Rubble falls into the open arm slot of a demolition machine, and the slot's rear end needs a wall that keeps it out of the machinery and sends it forward again. It fits between side walls 268 mm apart, stands on the deck, and ends under a roof 547 mm up, behind a trim strip whose rear face is 13 mm behind the slew axis; hose fittings behind it reach 325 mm high at 90 mm ahead of the axis, and a rotary joint's parts reach 103 mm ahead. Through it pass two arm brackets, 15 mm thick and welded to the deck, 180 mm over their outer faces and 190 mm high, and between them a 104 mm cylinder that tilts until its axis crosses 211 mm above the deck at 17 degrees, with a 12 mm pipe 72 mm above that axis; at its lowest the cylinder's axis crosses at 181 mm. Under the cylinder a plate 144 mm wide and 105 mm high stands on the deck between the brackets, its front 84 mm ahead of the slew axis; 60 walls a year.

The wall has to stand ahead of the machinery below and behind the slot's edge above, and the step between must not hold rubble. I make the step a slope of 35 degrees, 161 mm back for 114 mm up. That is steeper than broken concrete normally rests on painted steel.

It is one 3 mm S235 sheet with two bends, laser-cut and welded between the side walls. The lower part stands 143.5 mm ahead of the axis, clear of the rotary joint. The slope passes about 30 mm above the hose fittings. The top stands 3 mm behind the trim strip.

One stepped notch lets the arm's parts through: 184 mm wide up to 195 mm for the brackets, then 116 mm with a round top at 273 mm for the cylinder, then a 24 mm slit to 303 mm for the pipe. The cylinder keeps about 6 mm at its steepest. The bare notch would let lumps through as well as grit. About 40 mm opens above the cylinder at its lowest, and under it the notch is open between the brackets, where only the 105 mm plate stands in the way. With the cylinder at its steepest, lumps of nearly 50 mm would pass over that plate's corners to the rotary joint. So the wall has four 7 mm holes, 110 mm to either side of its middle and 215 and 300 mm above the deck, in which M6 screws hold a 6 mm rubber apron on its front.

I ask the apron's designer for a piece 250 mm wide that reaches from the deck to 315 mm up. Below 195 mm it narrows to 146 mm, to hang between the brackets, with its lower corners cut off by 12 mm to clear their inner welds, and it is slit to close round the cylinder and its pipe. The wall keeps lumps out only with this apron on it, and small grit can still get in by the slits and round the brackets.

The wall's feet stand only 2 mm from the brackets, where these are welded to the deck. Each foot's inner corner is cut off by 12 mm, because a square one would sit on the weld.

The part in FreeCAD (millimetres):

```python
"""Back slot wall. It is notched over the arm's brackets and the cylinder between them.

x is across, y rearward from the slew axis, and z up from the ground; the deck's top is at z = 545.
"""

import math
import FreeCAD as App
import Part
from FreeCAD import Vector

BRACKET_W = 180
FRAME_TOP = 450
SEAT_T = 12
RING_H = 45.5
RING_STEP = 10.5
RING_Z = FRAME_TOP + SEAT_T
DECK_Z, DECK_T = RING_Z + RING_H + RING_STEP + SEAT_T, 15
FLOOR = DECK_Z + DECK_T
SKIN = 3
SKIN_R = 3
WALL_X = 134
WALL_HEIGHT = 1086
BACK_WALL = [(-143.5, FLOOR), (-143.5, 866), (17.5, 980), (17.5, WALL_HEIGHT)]  # its middle line; rubble slides off it and out of the slot's front
BRACKET_NOTCH, BARREL_NOTCH, PIPE_NOTCH = (BRACKET_W + 4, 740), (116, 760), (24, 836)  # width, and height of the top or of its centre
FOOT_CUT = 12  # off each foot's inner corner, over the brackets' welds
APRON_HOLE, APRON_HOLES = 7, [(x, FLOOR + z) for x in (-110, 110) for z in (215, 300)]  # for the rubber apron that closes the notch


def bent(path, t, r):
    """The section of a bent plate: its middle line through the corners of path, its thickness and its inside radius."""
    points = [Vector(0, p[0], p[1]) for p in path]
    ways = [(b - a).normalize() for a, b in zip(points, points[1:])]
    normals = [Vector(0, a.z, -a.y) for a in ways]
    middle_r = r + t / 2

    # points of the middle line, each with its normal: the ends, and three on each bend
    marks = [(points[0], normals[0])]
    for k, point in enumerate(points[1:-1]):
        a, b = ways[k], ways[k + 1]
        half = a.getAngle(b) / 2
        reach = middle_r * math.tan(half)
        marks.append((point - a * reach, normals[k]))
        marks.append((point + (b - a).normalize() * (middle_r / math.cos(half) - middle_r),
                      (normals[k] + normals[k + 1]).normalize()))
        marks.append((point + b * reach, normals[k + 1]))
    marks.append((points[-1], normals[-1]))

    right = [p + n * (t / 2) for p, n in marks]
    left = [p - n * (t / 2) for p, n in marks][::-1]
    edges = []
    for side, following in ((right, left), (left, right)):
        for i in range(0, len(side) - 1, 3):
            edges.append(Part.LineSegment(side[i], side[i + 1]).toShape())
            if i + 3 < len(side):
                edges.append(Part.Arc(side[i + 1], side[i + 2], side[i + 3]).toShape())
        edges.append(Part.LineSegment(side[-1], following[0]).toShape())
    return Part.Face(Part.Wire(edges))


def round_notch(wide, high, y):
    """The face of a notch with a round top, from below the floor up to its centre at high."""
    r = wide / 2
    low = FLOOR - FOOT_CUT
    a, b = Vector(-r, y, low), Vector(r, y, low)
    c, d = Vector(r, y, high), Vector(-r, y, high)
    return Part.Face(Part.Wire([
        Part.LineSegment(a, b).toShape(),
        Part.LineSegment(b, c).toShape(),
        Part.Arc(c, Vector(0, y, high + r), d).toShape(),
        Part.LineSegment(d, a).toShape(),
    ]))


y = BACK_WALL[0][0] - SKIN
through = Vector(0, 2 * SKIN, 0)

wall = bent(BACK_WALL, SKIN, SKIN_R).translated(Vector(-WALL_X, 0, 0)).extrude(Vector(2 * WALL_X, 0, 0))

wide, high = BRACKET_NOTCH
wall = wall.cut(Part.makeBox(wide, 2 * SKIN, high - FLOOR + FOOT_CUT, Vector(-wide / 2, y, FLOOR - FOOT_CUT)))
for wide, high in (BARREL_NOTCH, PIPE_NOTCH):
    wall = wall.cut(round_notch(wide, high, y).extrude(through))
for side in (-1, 1):
    x = side * BRACKET_NOTCH[0] / 2
    # a square that stands on its corner
    corners = [Vector(x + FOOT_CUT, y, FLOOR), Vector(x, y, FLOOR + FOOT_CUT),
               Vector(x - FOOT_CUT, y, FLOOR), Vector(x, y, FLOOR - FOOT_CUT)]
    wall = wall.cut(Part.Face(Part.makePolygon(corners + corners[:1])).extrude(through))
for x, z in APRON_HOLES:
    wall = wall.cut(Part.makeCylinder(APRON_HOLE / 2, 2 * SKIN, Vector(x, y, z), Vector(0, 1, 0)))

result = wall.removeSplitter()
Part.show(result)
```
